A pawl steps this rack downward to empty a pipette in exact increments of 0.5 mm over 50 mm, and must click back over it freely. The rack is held in a gap, 4.7 mm wide at its teeth and 4.9 mm at the back of its foot, by two 2 mm pins at one level, 4.2 mm apart front to back; from the front pin, the pawl's three teeth (4 mm wide, 0.3 mm deep) work on a face 2.5 mm in front, and a fixed rib backs the rack 1.05 mm behind. With the pipette empty, the tip of the uppermost tooth must lie 57.5 mm above the pins. On the way up, the rack's end has to lift a light leaf spring out of its path, inside a channel 5 mm wide. The pawl pushes down with up to 62 N. Quantity: 20,000 a year.

Each tooth is a measured volume, so pitch and stiffness matter most. PPS-GF40 is stiff, and moulding the rack on its side lets one side core form all the teeth, with no parting line across them.

- There are 106 sawteeth, with a pitch of 0.5 mm and a depth of 0.3. Their flat flanks face up to take the drive; the slopes below let the pawl click back. Shear at three roots is 62 / (3 × 0.5 × 4) = 10 MPa.
- The bar is 4.4 mm wide and 3.5 mm thick behind the teeth. It runs 0.05 mm from the backing rib, which takes the pawl's backward thrust.
- The foot is deeper, to hold both pins. The load lies in front of them, so the front one carries 62 × 6.85 / 4.2 = 101 N, or 11 MPa on the hole.
- The top slopes back at 38° from the last tooth and wedges the leaf up as the rack rises.

The part in CadQuery (millimetres):

```python
"""Rack. Sawteeth with their steep flanks upward: the pawl drives it down and clicks back over it. The ramp at its end lifts the leaf spring.
Y points back and Z up; the origin lies midway across the rack, 4 mm above the front pin's axis."""

from math import cos, hypot, radians, sin, sqrt
import cadquery as cq

PIN_CLOSE = 2.05
CARRIAGE_BACK = 6.8
CARRIAGE_Z = (31, 58)
LOCK_Z = 45
RACK_W, RACK_ROOT, RACK_BACK, PITCH, TOOTH, TEETH, RACK_RAMP = 4.4, -2.5, 1, 0.5, 0.3, 106, 38
RACK_PINS = [(0, 54), (4.2, 54)]
PIVOT_Y, PIVOT_Z, SWING, PAWL_ARM = 8, 128.5, 30, 15.8
PAWL_NOSE = (5.1, -13.4)
PAWL_TEETH = 3


def polar(r, angle, centre=(0, 0)):
    return centre[0] + r * cos(radians(angle)), centre[1] + r * sin(radians(angle))


PAWL_Y, PAWL_Z = polar(PAWL_ARM, 180 - SWING / 2, (PIVOT_Y, PIVOT_Z))
PAWL_L = hypot(*PAWL_NOSE)
STROKE_END = 2 * PIVOT_Z - PAWL_Z - sqrt(PAWL_L**2 - (RACK_ROOT - PAWL_Y)**2)
RESERVE = 0.9
LAST_TOOTH = STROKE_END + PAWL_TEETH * PITCH - RESERVE


def about(part, y, z):
    """The piece with its own origin at this place of the handle."""
    return part.translate((0, -y, -z))


flanks = [LAST_TOOTH - k * PITCH for k in range(TEETH)]
teeth = [point for z in flanks for point in ((RACK_ROOT - TOOTH, z), (RACK_ROOT, z - PITCH))]
shoulder, foot, (crest, end) = CARRIAGE_Z[1] - 0.5, LOCK_Z + 5.5, polar(3.5, RACK_RAMP, teeth[0])
part = (
    cq.Workplane("YZ")
    .polyline([(RACK_ROOT, foot), (CARRIAGE_BACK, foot), (CARRIAGE_BACK, shoulder), (RACK_BACK, shoulder),
               (RACK_BACK, end - 0.7), (RACK_BACK - 0.4, end), (crest, end), *teeth])
    .close()
    .pushPoints(RACK_PINS)
    .circle(PIN_CLOSE / 2)
    .extrude(RACK_W / 2, both=True)
)

result = about(part, 0, CARRIAGE_Z[1])
```
